Needed: 200 a year, two per machine. The part holds a stepper motor at the end of a slide and ties the slide's two walls together.

- Motor: 57 square flange, 38.1 pilot, four 5 mm holes on a 47.14 square, 1.15 kg, 84 long, 2.2 N m at a stand. The screw's thrust goes elsewhere.
- Motor axis: midway between the walls and 35 above the slide's base. It must return to the same place after service, since a coupling joins it to the screw.
- The coupling is 25 across and reaches to within 11 mm of the motor's face. Its clamp screw, 15 mm from that face, is tightened from above once the motor is on, and needs a way 6 mm wide down to it.
- Walls: 25 thick, 67 high, 50 apart. Their ends may be cut back on the inside if at least 12 of thickness remains. Screws and pins can enter only from their outer faces.
- A thin cover rests on this part, level with the walls' tops, and needs one M3 thread in the middle.
- Up to 20 mm of the slide's length is free, but for the way to the coupling's screw.

The motor's screws lie 23.57 to either side of the axis. In a plate as wide as the 50 mm channel, an M4 thread would break through the edge, so the plate is 74 wide and enters the walls by 12 a side, leaving 13 of each.

It is 6061-T6, 12 thick and 67 high. Twelve is enough for M5 threads and 5 mm dowels in its edges with 3.5 of metal on either side. It is also the most that leaves the way to the coupling's screw open: 15 less half of 6 is 12. The torque is small: shared by dowels 74 apart across the plate, 2.2 N m is about 30 N.

Each edge has two M5 threads at 25 and 45 high and two dowel seats at 10 and 60, which bring the motor back to its axis. All four stay clear of the motor's screws.

The 38.1 bore goes right through because the coupling reaches 1 mm into the plate. Bore and motor threads are cut in one holding, so they agree; the three edges follow.

CAD program (build123d, mm):

```python
"""Motor plate."""

from collections import namedtuple
from build123d import *

PITCH = {3: 0.5, 4: 0.7, 5: 0.8, 6: 1.0, 10: 1.5}  # ISO 261 coarse
CLEAR = {3: 3.4, 4: 4.5, 5: 5.5, 6: 6.6}  # ISO 273 medium
CBORE = {3: (6.5, 3.5), 4: (7.5, 4.5), 5: (10, 5.5), 6: (11, 6.5)}  # across and deep, for ISO 4762 heads
DOWEL_TIGHT = 4.97
DOWEL_IN = 7
DOWEL_SLACK = 1  # a dowel's slot is so much longer than wide
EDGE = 0.5  # chamfer of edges and lead-ins
RUN_OUT = 3  # pitches drilled past a blind thread
REAM_STOCK, REAM_PAST = 0.2, 1
Row = namedtuple("Row", "kind size face at depth through sink along", defaults=(True, 0, None))
WAY = {"+X": (1, 0, 0), "-X": (-1, 0, 0), "+Y": (0, 1, 0), "-Y": (0, -1, 0), "+Z": (0, 0, 1), "-Z": (0, 0, -1)}
BOTH = (-1, 1)


def tapped(size, face, at, depth, through=False):
    return Row("tap", size, face, at, depth, through)


def reamed(size, face, at, depth, through=True, sink=0):
    return Row("ream", size, face, at, depth, through, sink)


def dowel_seats(face, at):
    return reamed(DOWEL_TIGHT, face, at, DOWEL_IN, False)


def four(a, b):
    return [(i * a / 2, j * b / 2) for i, j in ((-1, -1), (1, -1), (1, 1), (-1, 1))]


MOTOR_PILOT = 38.1
MOTOR_HOLES = four(47.14, 47.14)
SLIDE_W = 100
WALL_T = 25
WALL_H = 67
CHANNEL = SLIDE_W - 2 * WALL_T
AXIS_H = 35  # screw above the base
END_T = 12
REBATE = 12
MOTOR_PLATE_W = CHANNEL + 2 * REBATE
MOTOR_PLATE_SCREWS, MOTOR_PLATE_DOWELS = [AXIS_H + s * 10 for s in BOTH], [AXIS_H + s * 25 for s in BOTH]
MOTOR_PLATE_HOLES = {
    "motor screws": tapped(4, "+X", [(END_T, y, AXIS_H + z) for y, z in MOTOR_HOLES], END_T, True),
    "left wall screws": tapped(5, "+Y", [(END_T / 2, MOTOR_PLATE_W / 2, z) for z in MOTOR_PLATE_SCREWS], 10),
    "right wall screws": tapped(5, "-Y", [(END_T / 2, -MOTOR_PLATE_W / 2, z) for z in MOTOR_PLATE_SCREWS], 10),
    "left dowels": dowel_seats("+Y", [(END_T / 2, MOTOR_PLATE_W / 2, z) for z in MOTOR_PLATE_DOWELS]),
    "right dowels": dowel_seats("-Y", [(END_T / 2, -MOTOR_PLATE_W / 2, z) for z in MOTOR_PLATE_DOWELS]),
    "cover screw": tapped(3, "+Z", [(END_T / 2, 0, WALL_H)], 6)}
UP = (Align.CENTER, Align.CENTER, Align.MIN)
DOWN = (Align.CENTER, Align.CENTER, Align.MAX)
CUT = Mode.SUBTRACT


def block(x, y, z, mode=Mode.ADD):
    """A box between the limits x, y and z; a single number is a width about zero."""
    limits = [v if isinstance(v, tuple) else (-v / 2, v / 2) for v in (x, y, z)]
    with Locations(tuple(sum(v) / 2 for v in limits)):
        Box(*(abs(b - a) for a, b in limits), mode=mode)


def rod(d, start, end, mode=Mode.ADD, at=(0, 0, 0), way="+Z"):
    """A cylinder from start to end along the way through at."""
    with Locations(Plane(at, z_dir=WAY[way]).offset(start)):
        Cylinder(d / 2, end - start, align=UP, mode=mode)


def break_edges(piece, axis, ends=(0, -1), size=EDGE):
    """Chamfers all edges of the end faces along the axis."""
    faces = piece.faces().filter_by(axis).group_by(axis)
    chamfer([edge for k in ends for face in faces[k] for edge in face.edges()], size)


def dowel_slots(row):
    for at in row.at:
        with BuildSketch(Plane(at, x_dir=row.along, z_dir=WAY[row.face]).offset(-EDGE)) as section:
            SlotCenterToCenter(DOWEL_SLACK, row.size)
        extrude(section.sketch, EDGE - row.depth, mode=CUT)
        if not row.sink:
            extrude(section.sketch, EDGE, taper=-45, mode=CUT)


def drill(rows):
    for row in rows.values():
        if row.kind == "slot":
            dowel_slots(row)
        across = CLEAR[row.size] if row.kind == "clear" else row.size
        with Locations(*[Plane(at, z_dir=WAY[row.face]) for at in row.at]):
            if row.kind != "slot":
                Cylinder(across / 2, row.depth, align=DOWN, mode=CUT)
            if row.sink:
                Cylinder(CBORE[row.size][0] / 2, row.sink, align=DOWN, mode=CUT)
            if row.kind == "tap" and not row.through:
                Cylinder((row.size - PITCH[row.size]) / 2, row.depth + RUN_OUT * PITCH[row.size], align=DOWN, mode=CUT)
            if row.kind == "ream" and not row.through:
                Cylinder(round(row.size - REAM_STOCK, 1) / 2, row.depth + REAM_PAST, align=DOWN, mode=CUT)
            if row.kind == "ream" and not row.sink:
                Cone(across / 2, across / 2 + EDGE, EDGE, align=DOWN, mode=CUT)


with BuildPart() as plate:
    block((0, END_T), MOTOR_PLATE_W, (0, WALL_H))
    rod(MOTOR_PILOT, 0, END_T, CUT, (0, 0, AXIS_H), "+X")  # H7
    break_edges(plate, Axis.X)
    drill(MOTOR_PLATE_HOLES)

result = plate.part
```
